Under a cutting table, each suction zone has to be closed off below the shaking slag trough that runs through it, or the filter draws air from the next zone. Measured from the table's centre line and the floor, the duct's wall is at x = 250 and 560 high; its roof starts there and falls outward by 0.8 mm per mm. The trough's underside is flat at z = 220 from x = 600 to 1,500 and rises to z = 390 at x = 390 and 1,710, and the opening to be closed ends at x = 1,730. The trough moves by up to 3 mm, the pressure across the zone is about 20 Pa, sparks and dust are everywhere, and 240 are needed a year.

This is a flat barrier with almost no load, so I laser cut it from 5 mm S235 and paint it. It stands on the floor and is welded to the duct's wall along one upright edge. The top edge follows the trough: 20 mm below its floor and 21 to 24 mm off its sloping sides. That is well clear of a 3 mm throw and of some weld distortion. Between duct and trough the plate rises to 10 mm under the roof, since that is where the air would slip past.

From the weld the low part reaches out like a shelf, 200 mm high and about 1,120 mm long. At 20 Pa its end bends by about 4 mm. The sloping top edge runs out to x = 1,710 and z = 362, right below the trough's rim. A plate that stopped at x = 1,670 would leave a strip 60 mm wide open at the outer end, a leak of about 0.02 m2, and wouldn't close the zone there. This one leaves a strip of 20 mm and under 0.01 m2, no wider than the gap under the trough.

The part in build123d (millimetres):

```python
"""Zone sill. Closes the zone under a trough."""

from build123d import *

SILL_T = 5
DUCT_HALF = 250
DUCT_H = 560
ROOF_SLOPE = 0.8
TROUGH_X = 1050
TROUGH_Z = 220
TROUGH_FLOOR = 450
TROUGH_RIM = (660, 390)
RIGHT = (1, 0, 0)
FORE = (0, -1, 0)


def front(y): return Plane((0, y, 0), RIGHT, FORE)


def outline(plane, points, r=0):
    with BuildSketch(plane) as sketch:
        area = sum(a[0] * b[1] - a[1] * b[0] for a, b in zip(points, [*points[1:], points[0]]))
        Polygon(*(points if area > 0 else points[::-1]), align=None)
        if r:
            fillet(sketch.vertices(), r)
    return sketch.sketch


def roof_z(x):
    """The height of the underside of the duct's roof."""
    return DUCT_H + (DUCT_HALF - x) * ROOF_SLOPE


z, inner, outer = TROUGH_Z - 20, TROUGH_X - TROUGH_RIM[0] - 25, TROUGH_X + TROUGH_RIM[0]
with BuildPart() as p:
    extrude(outline(front(0), [(DUCT_HALF, 0), (outer, 0), (outer, z + 162), (TROUGH_X + TROUGH_FLOOR + 10, z), (TROUGH_X - TROUGH_FLOOR - 10, z), (inner, TROUGH_RIM[1] - 10),
                               (inner, roof_z(inner) - 10), (DUCT_HALF, DUCT_H - 10)]), SILL_T / 2, both=True)

result = p.part
```
